Two leads, each 1 mm thick, run from a brake coil at the front of a servo motor to a socket behind the stator. They need a guard that keeps them off the turning armature.

Radii are from the motor's axis, depths from the leads' exit towards the rear:
- Exit: a radial hole, 3.04 mm wide, through the brake's wall from radius 43 to 48 mm.
- Armature: radius 48 mm, 6.8 to 11.3 mm deep.
- Channel past the stator: free between radii 54.8 and 59.5 mm, 42 to 135 mm deep.
- Socket: a 3.04 mm collar at radius 57.4 mm, with its floor 141.2 mm deep. The collar is 3.7 mm across outside, and only the guard carries the socket.
- The guard is fitted to the brake first and the socket glued to its end; together they then slide down the channel unseen. A bead of silicone in the channel's rear mouth holds the guard there.
- It lies beside a magnet and a winding at up to 145 °C.

3,000 a year.

Sliding blind down a long channel calls for something stiff and straight, which also stands 145 °C and ignores the brake's magnet. Annealed stainless 304 tube meets all three.

Its size follows from the holes and the leads. At 3 mm outside it fits both ends with room for glue. A 0.3 mm wall leaves a 2.4 mm bore for two leads that take 2 mm side by side.

One bend is enough. The tube runs 14.4 mm outward from the inside of the brake's wall, turns through 90° and goes 141.2 mm to the socket's floor. The 8 mm bend radius, 2.7 times the diameter, is gentle enough for the thin wall and for pulling the leads.

At radius 57.4 mm the tube clears the armature by almost 8 mm. In the channel it has 1.1 mm on the inside and 0.6 mm on the outside. The socket's collar, which passes ahead of it, has only 0.25 mm on the outside. Half a degree of error in the bend puts the socket 1.2 mm out, and it then catches on the channel's square front edge. The fitter must therefore steer it in with a rod, put up the channel from the rear and into the socket's mouth; the slender tube gives that far under about 0.6 N. Both ends are deburred to spare the insulation.

The model, in build123d:

```python
"""Brake conduit. x = 0 is the inside of the brake's wall, 43 mm from the motor's axis, and z = 0 the middle of the leads' exit; +x points outward, -z to the motor's rear."""

from build123d import *

FACE_Z = 259  # the mounting face
FRONT_BEARING = (25, 62, 17, 36.6)
BEARING_DEPTH = 5
FRONT_BEARING_Z = FACE_Z - BEARING_DEPTH - FRONT_BEARING[2]
BEARING_SHIM = (50.1, 61.9, 1.3)
BRAKE_PILOT = 2
BRAKE_YOKE_BORE = 86
BRAKE_Z = FRONT_BEARING_Z - BEARING_SHIM[2] - BRAKE_PILOT  # the face by which the brake is mounted
CONDUIT_D = 3
CONDUIT_WALL = 0.3
CONDUIT_BEND = 8
CONDUIT_R = 57.4
CONDUIT_TOP, CONDUIT_END = BRAKE_Z - 18.5, 74
CONDUIT_FOOT, CONDUIT_L = CONDUIT_R - BRAKE_YOKE_BORE / 2, CONDUIT_TOP - CONDUIT_END

with BuildPart() as conduit:
    with BuildLine() as middle:
        FilletPolyline((0, 0, 0), (CONDUIT_FOOT, 0, 0), (CONDUIT_FOOT, 0, -CONDUIT_L), radius=CONDUIT_BEND)
    with BuildSketch(Plane.YZ):
        Circle(CONDUIT_D / 2)
        Circle(CONDUIT_D / 2 - CONDUIT_WALL, mode=Mode.SUBTRACT)
    sweep(path=middle.wire())

result = conduit.part
```
